Please design the deck that carries the pan axis inside a camera turret's round base.

Heights are from the plane z = 0, where the deck rests on three M3 posts. Angles are about the pan axis.

- Base bore: 111 mm. Posts at radius 49.5, at 90, 200 and 340 degrees.
- Two 6803 bearings (17 x 26 x 5) carry the spindle between z -15 and 3. A retaining ring 21 mm across must pass below them. Their outer rings are bonded in with retaining compound, at 0.02 mm of play, and a separate ring 8 mm long stands between them.
- A belt pulley turns above z 5.
- A NEMA 11 stepper hangs below with its face at z 0: pilot 22 mm, four M2.5 threads 2.5 mm deep on a 23 mm square. Its axis is 35.7 mm out at 270 degrees, and must shift 0.6 mm either way to tension the belt.
- A switch lead passes at radius 41, 212 degrees. A bracket below takes a 2.2 mm screw at radius 22.8, 35 degrees.

Belt pull is about 8 N. 100 a year.

The bearings set the accuracy, so this is a turned piece of 6061 with both bearings in one bore. A boss 33 mm across hangs 16 mm below the plate to hold them. With 8 mm between them their centres are 13 mm apart, which steadies the spindle against the belt. The lower bearing rests on a lip of 24.4 mm, which supports its outer ring and lets the retaining ring pass.

The plate is 3 mm thick. An M2.5 x 5 screw then enters the motor by 2 mm and does not bottom in its 2.5 mm threads. The pilot hole and the four screw holes are slots along the line of centres, 1.2 mm longer than wide, for the belt's tension.

At 110.9 mm across, the plate centres itself in the base. Four windows of 27 mm take out about 19 g. They are milled after turning, together with the small holes.

CAD program (CadQuery, mm):

```python
"""Pan deck."""

import math
import cadquery as cq

BASE_BORE_R = 55.5
DECK_T = 3
DECK_BOSS = (33, 16)
DECK_POSTS = (49.5, (90, 200, 340))
DECK_WINDOW_R, DECK_WINDOW_D, DECK_WINDOW_TURNS = 36, 27, (8, 59, 121, 172)
PAN_SLOT = 1.2
DOME_BEARING, SPACER_L = (17, 26, 5), 8  # 6803
STEPPER_HOLES = 23
STEPPER_PILOT = 22
PAN_MOTOR_R = 35.7
STAY_R = 22.8
STAY_TURN = 35
HOME_R = 41
PAN_HOME_TURN = 212
BOND = 0.02
CLEARANCE = {2.2: 2.5, 2.5: 2.9, 2.9: 3.3, 3: 3.4, 4: 4.5}


def polar(r, degrees):
    return r * math.cos(math.radians(degrees)), r * math.sin(math.radians(degrees))


def corners(x, y):
    return [(x, y), (-x, y), (-x, -y), (x, -y)]


DECK_SCREWS = [polar(DECK_POSTS[0], turn) for turn in DECK_POSTS[1]]
DECK_WINDOWS = [polar(DECK_WINDOW_R, turn) for turn in DECK_WINDOW_TURNS]
PAN_MOTOR_AT, STAY_AT = (0, -PAN_MOTOR_R), polar(STAY_R, STAY_TURN)
PAN_HOME_AT = polar(HOME_R, PAN_HOME_TURN)


def deck_section():
    r, seat, (wide, long) = BASE_BORE_R - 0.05, (DOME_BEARING[1] + BOND) / 2, DECK_BOSS
    floor = DECK_T - 2 * DOME_BEARING[2] - SPACER_L
    return [(seat - 0.8, -long), (wide / 2, -long), (wide / 2, 0), (r - 0.5, 0), (r, 0.5), (r, DECK_T), (seat + 0.3, DECK_T), (seat, DECK_T - 0.3), (seat, floor), (seat - 0.8, floor)]


def stepper_holes(at):
    return [(at[0] + x, at[1] + y) for x, y in corners(STEPPER_HOLES / 2, STEPPER_HOLES / 2)]


def pan_slots(points, wide):
    return cq.Workplane("XY").pushPoints(points).slot2D(PAN_SLOT + wide, wide, 90).extrude(DECK_T)


deck = (
    cq.Workplane("XZ")
    .polyline(deck_section())
    .close()
    .revolve(360, (0, 0, 0), (0, 1, 0))
    .cut(pan_slots([PAN_MOTOR_AT], STEPPER_PILOT + 0.5))
    .cut(pan_slots(stepper_holes(PAN_MOTOR_AT), CLEARANCE[2.5]))
    .copyWorkplane(cq.Workplane("XY", origin=(0, 0, DECK_T)))
    .pushPoints(DECK_WINDOWS)
    .hole(DECK_WINDOW_D, DECK_T)
    .pushPoints(DECK_SCREWS + [PAN_HOME_AT])
    .hole(CLEARANCE[3], DECK_T)
    .pushPoints([STAY_AT])
    .hole(CLEARANCE[2.2], DECK_T)
)

result = deck
```
